Six times on every drone, 600,000 a year, a bumper has to meet the wall before the blades do. It mounts on a motor cup and must go on and off by hand. Use the rotor axis and the underside of the collar above the cup as datums. The cup is 9.4 mm across for 6.2 mm below the collar, with two bumps at its sides, 1.5 mm down and 0.55 mm proud. On its inner side the arm begins 4 mm from the axis, with a wire duct up to 4.1 mm wide.

On the outer side a loop 7.6 mm wide hangs from the collar: its crossbar spans radius 6.25 to 7.15 mm, 0.4 to 1.4 mm below the datum, under a window 5 mm wide that reaches 1.2 mm above the datum. The blades sweep a 17 mm radius, their lowest edge 9.4 mm up. Stay within 35 mm of the axis. Expect light bumps of up to about 0.9 N, and keep it light. No mould slides.

The arm and duct rule out a closed ring, so an open one slides up the cup until it meets the collar. Its ends rest on the two bumps. A tongue on the outer side snaps over the loop's crossbar, and the loop's legs stop the guard from turning. Behind the tongue the ring is thinned to 0.8 mm and stands 0.55 mm off the cup, which gives the tongue the 0.4 mm it needs to pass the bar.

Polypropylene bends often without cracking and is cheap as a spare. The rim spans 134°, is 0.8 mm thick and reaches 27.8 mm, 10.8 mm beyond the blade tips. It lies outboard of the blades, just below their level.

Two struts about 1 mm square carry it. At 0.9 N on the middle of the rim each sees 0.45 x 9.2 = 4.1 N·mm at its foot. It leaves the ring level, at 50° to the push, so 2.7 N·mm bends it and 3.2 N·mm twists it. That is 13 MPa of bending with 13 MPa of shear, equal to about 26 MPa in tension, near yield. So it is a light bumper; harder hits bend it. The parting line climbs with the struts, without slides.

The model, in build123d:

```python
"""Guard."""

import math
from functools import cache
from build123d import *

SEAM = 29.4
FIT = 0.1  # a side, between mouldings
LOOP_R, LOOP_GAP, LOOP_W = (6.25, 7.15), 5, 7.6
LOOP_BAR_TOP = 29
WINDOW_TOP = 30.6
RIM_OUT, RIM_IN, SHELF_IN = (4, 23.8), (2.6, 23.9), (1.3, 23.4)
RIM_TOP, SHELF_TOP, GUARD_SPAN = 38.35, 38.15, 67
GUARD_T = 0.8  # the thinnest wall that fills
DIP_W, DIP_FLOOR_W, DIP_DEPTH = 9, 4, 2.3
STRUT_ANGLE, STRUT_W = 50, 1
STRUT = [(6, 28.8, 0, 1.1), (9, 28.8, 0, 1.1), (17, 30.2, 21, 1.05), (23.6, 34.2, 52, 0.9), (24.6, 37.7, 90, 0.9)]  # radius, height, slope, depth
RING_R, RING_H, RING_SPAN, RING_END = (4.8, 6.8), 1.1, 120, -2.3
TONGUE_R = 6.65
SPRING_R, SPRING_W = 5.25, 6.9  # the ring stands off the cup behind the tongue, and bends there


def outline(points, plane):
    """A polygon on a plane, or level at that height."""
    with BuildSketch(plane if isinstance(plane, Plane) else Plane.XY.offset(plane)) as sketch:
        Polygon(*points, align=None)
    return sketch.sketch


def band(outer, inner, span, z):
    """The strip between two of the guard's arcs, span degrees to each side."""
    with BuildSketch(Plane.XY.offset(z)) as strip:
        with Locations((outer[0], 0)):
            Circle(outer[1])
        with Locations((inner[0], 0)):
            Circle(inner[1], mode=Mode.SUBTRACT)
        x, y = 40 * math.cos(math.radians(span)), 40 * math.sin(math.radians(span))
        Polygon((0, 0), (x, -y), (40, -y), (40, y), (x, y), align=None, mode=Mode.INTERSECT)
    return strip.sketch


def dip_line(z):
    """The shelf's run across the guard, with its dip in the middle."""
    half = [(DIP_FLOOR_W / 2, z - DIP_DEPTH), (DIP_W / 2, z), (30, z)]
    return [(-y, h) for y, h in reversed(half)] + half


@cache
def make_guard():
    """On its rotor's axis; +x is outboard. The collar's underside, the brief's datum, lies at z = SEAM."""
    ring_top = SEAM - 0.05
    with BuildPart() as guard:
        extrude(band(RIM_IN, SHELF_IN, GUARD_SPAN, RIM_TOP - 5), amount=5)  # shelf
        under = [(y + math.copysign(0.3, y), z) for y, z in dip_line(SHELF_TOP - GUARD_T)]
        extrude(outline(under + dip_line(SHELF_TOP)[::-1], Plane.YZ), amount=30, dir=(1, 0, 0), mode=Mode.INTERSECT)
        extrude(band(RIM_OUT, RIM_IN, GUARD_SPAN, RIM_TOP), amount=-GUARD_T)  # rim
        for angle in (STRUT_ANGLE, -STRUT_ANGLE):
            with BuildSketch(Plane.XZ.rotated((0, 0, angle))):
                with BuildLine():
                    above, below = ([Vector(r, z) + Vector(0, way * depth / 2).rotate(Axis.Z, slope) for r, z, slope, depth in STRUT] for way in (1, -1))
                    for edge in (above, below):
                        Line(*edge[:2])
                        ThreePointArc(*edge[1:4])
                        Line(*edge[3:])
                    Line(above[0], below[0])
                    Line(above[-1], below[-1])
                make_face()
            extrude(amount=STRUT_W / 2, both=True)
        with BuildPart():  # open ring, narrowed where the loop hangs past it
            extrude(band((0, RING_R[1]), (0, RING_R[0]), RING_SPAN, ring_top), amount=-RING_H)
            split(bisect_by=Plane.YZ.offset(RING_END))
            with BuildSketch(Plane.XY.offset(ring_top)):
                Rectangle(10, LOOP_W + 0.3, align=(Align.MIN, Align.CENTER))
                Circle(LOOP_R[0] - 0.2, mode=Mode.SUBTRACT)
            extrude(amount=-RING_H, mode=Mode.SUBTRACT)
            with BuildSketch(Plane.XY.offset(ring_top)):
                Rectangle(10, SPRING_W, align=(Align.MIN, Align.CENTER))
                Circle(SPRING_R, mode=Mode.INTERSECT)
            extrude(amount=-RING_H, mode=Mode.SUBTRACT)
        with BuildPart():  # tongue with its lead-in; a fingernail in the loop's window frees it
            with BuildSketch(Plane.XZ):
                catch, top = LOOP_BAR_TOP + 0.15, WINDOW_TOP - 2 * FIT
                Polygon((SPRING_R, catch), (TONGUE_R, catch), (TONGUE_R, catch + 0.4), (LOOP_R[0] - 0.15, top), (SPRING_R, top), align=None)
            revolve(axis=Axis.Z)
            with Locations((0, 0, SEAM)):
                Box(10, LOOP_GAP - 0.3, 6, align=(Align.MIN, Align.CENTER, Align.CENTER), mode=Mode.INTERSECT)
    return guard.part


result = make_guard()
```
